Pallets pushed into the left bay of a palletizing station stop against this rail. Sizes run outwards from the station's middle and back from its front face. A welded flange meets the rail's inner end at 380 mm, and a welded plate closes its outer end at 1,124 mm. The pallet's edge rests 62 mm back, so the rail has 4 to 60 mm of depth, and from 15 to 152 mm above the floor. A photoelectric sensor, 34 x 18 mm with an M12 nose, sits inside at 930 mm out and 62 mm up and looks back at the pallet; its cable runs inside to the base. A pallet may press forwards with 500 N at 1,130 mm. The site may add upright M12 floor anchors. The hall is dry, and 300 are made a year.

A pallet needs a smooth face to meet, and the sensor and cable need a sheltered space that a hand can reach. A channel folded from 4 mm S235 gives both: its 130 mm web faces the pallet, and its open side faces the front. It is 46 mm deep and 744 mm long.

A 90 x 40 mm window in the web lets the sensor see the pallet. Two 16 mm holes pass through both flanges, so the rail slips over M12 anchors that then take the bump.

The rail also has to hold before anchors are set. Its weakest section is at the inner anchor hole, 592 mm out. There the moment is 500 N x 538 mm = 269 N·m, which gives 96 MPa against a yield of 235. The web also has two slots and two 11 mm holes. Laser cutting makes all openings in the flat before folding.

CAD program (CadQuery, mm):

```python
"""Left rail."""

import cadquery as cq

BASE_WIDTH = 746
DECK = 3
PANEL = 4
DECK_PLAY = 2
FRAME_SIDE = BASE_WIDTH / 2 - DECK - DECK_PLAY
RAIL_END = 1130
RAIL_Z = 20
RAIL_HEIGHT = 130
RAIL_DEPTH = 50
RAIL_SHEET = 4
RAIL_WINDOW, RAIL_WEB_HOLES, RAIL_FLANGE_HOLES, RAIL_SLOT_X = (930, 62, 90, 40), (530, 830), (592, 1046), 450
RAIL_PLATE = 6
RAIL_FLANGE = 12


def make_right_rail():
    """The two holes through its flanges go over the site's floor anchors, which take a pallet's bump."""
    t, (window_x, window_z, *window) = RAIL_SHEET, RAIL_WINDOW
    start = FRAME_SIDE + RAIL_FLANGE
    length = RAIL_END - start - RAIL_PLATE
    depth = RAIL_DEPTH - PANEL

    inside = (
        cq.Workplane("XY", origin=(start, PANEL, RAIL_Z + t))
        .box(length, depth - t, RAIL_HEIGHT - 2 * t, centered=False)
        .edges("|X and >Y")
        .fillet(t)
    )
    rail = (
        cq.Workplane("XY", origin=(start, PANEL, RAIL_Z))
        .box(length, depth, RAIL_HEIGHT, centered=False)
        .edges("|X and >Y")
        .fillet(2 * t)
        .cut(inside)
    )

    web = cq.Workplane("XZ", origin=(0, RAIL_DEPTH, 0))
    opening = web.center(window_x, window_z).rect(*window).extrude(t).edges("|Y").fillet(3)
    web_holes = web.pushPoints([(x, 80) for x in RAIL_WEB_HOLES]).circle(5.5).extrude(t)
    slots = web.pushPoints([(RAIL_SLOT_X, 45), (RAIL_SLOT_X, 120)]).slot2D(80, 5).extrude(t)
    flange_holes = (
        cq.Workplane("XY", origin=(0, 0, RAIL_Z - 1))
        .pushPoints([(x, 21) for x in RAIL_FLANGE_HOLES])
        .circle(16 / 2)
        .extrude(RAIL_HEIGHT + 2)
    )
    return rail.cut(opening).cut(web_holes).cut(slots).cut(flange_holes)


result = make_right_rail().mirror("YZ")
```
